- Job: hold down the outer ring of the bearing on which a scanner's head turns.
- Datum: top face of the base plate, on the bearing's axis.
- The bearing is 42 in outer diameter and stands 2.2 above the plate. Its outer ring may be touched only outside 39 diameter.
- Three M3 screws come up through the plate at radius 27, at 70°, 190° and 310°, and end 4 above it. They are driven blind, from below.
- The plate has a locating hole, 2.8 diameter and 3 deep, at radius 24.5, 84°.
- The turntable spins round it: a roof 5 above the plate, a wall at radius 32, and a column of radius 16.5 standing on the inner ring.
- A push on the head tilts the bearing with 5.5 N·m.
- 50 a year, used indoors.

The tilting moment lifts one edge of the ring with about 5,500 / 40.5 = 136 N. An M3 screw at 0.15 N·m pulls about 250 N, so three hold it, and printed PLA will do.

The cap is 4 mm thick, 1 mm below the spinning roof. Its 42 mm seat is bored 2.1 deep, while the bearing stands 2.2 proud. The screws therefore spring the cap 0.1 on to the ring and then seat it on the plate, which takes the rest of their pull. The opening is 39 mm, so only the outer ring is touched.

Three lugs reach radius 31.2 and carry the inserts. A 2.5 mm peg keeps them over the holes while the screws come up from below. The cap prints top down, with seat and peg upward, so it needs no support.

The model, in build123d:

```python
"""Bearing cap. Holds the pan bearing's outer ring down"""

import math
from build123d import *

INSERT_D = 4
LEAD_IN = 0.4
PLATE_T = 6
PAN_OD = 42
PAN_B = 7
PAN_LIP = 1.2
PAN_OUTER_LAND = 39
CAP_GAP = 0.1
CAP_D, CAP_T, CAP_CIRCLE, CAP_LUG, CAP_ANGLE, PEG_D, PEG_H, PEG_R = 49, 4, 27, 4.2, 70, 2.5, 2.4, 24.5
PLATE_SEAT = PLATE_T - PAN_LIP
CAP_SEAT = PAN_B - PLATE_SEAT - CAP_GAP
DOWN = (Align.CENTER, Align.CENTER, Align.MAX)


def polar(radius, angle):
    return radius * math.cos(math.radians(angle)), radius * math.sin(math.radians(angle))


def nearest(shapes, point):
    return shapes.sort_by_distance(point)[0]


CAP_SCREWS = [polar(CAP_CIRCLE, CAP_ANGLE + 120 * k) for k in range(3)]
PEG = polar(PEG_R, CAP_ANGLE + 14)


def outline(corners):
    """A polygon from corners (x, y) or (x, y, radius)."""
    with BuildSketch() as shape:
        with BuildLine():
            Polyline(*[c[:2] for c in corners], close=True)
        make_face()
        for x, y, radius in (c for c in corners if len(c) == 3):
            fillet(nearest(shape.vertices(), (x, y, 0)), radius)
    face = shape.sketch.face()
    return face if face.normal_at().Z > 0 else -face


def turned(profile):
    """A solid of revolution about z, from corners (radius, z)."""
    with BuildPart() as body:
        with BuildSketch(Plane.XZ):
            add(outline(profile))
        revolve(axis=Axis.Z)
    return body.part


seat = PAN_OD / 2
with BuildPart() as cap:
    with BuildSketch():
        Circle(CAP_D / 2)
        with Locations(*CAP_SCREWS):
            Circle(CAP_LUG)
        with Locations(PEG):
            Circle(PEG_D)
    extrude(amount=CAP_T)
    add(turned([(0, 0), (seat + LEAD_IN, 0), (seat, LEAD_IN), (seat, CAP_SEAT), (PAN_OUTER_LAND / 2, CAP_SEAT), (PAN_OUTER_LAND / 2, CAP_T), (0, CAP_T)]), mode=Mode.SUBTRACT)
    with Locations(*CAP_SCREWS):
        Hole(INSERT_D / 2)
    with Locations(PEG):
        Cylinder(PEG_D / 2, PEG_H, align=DOWN)
    chamfer(cap.edges().group_by(Axis.Z)[0], LEAD_IN)

result = cap.part
```
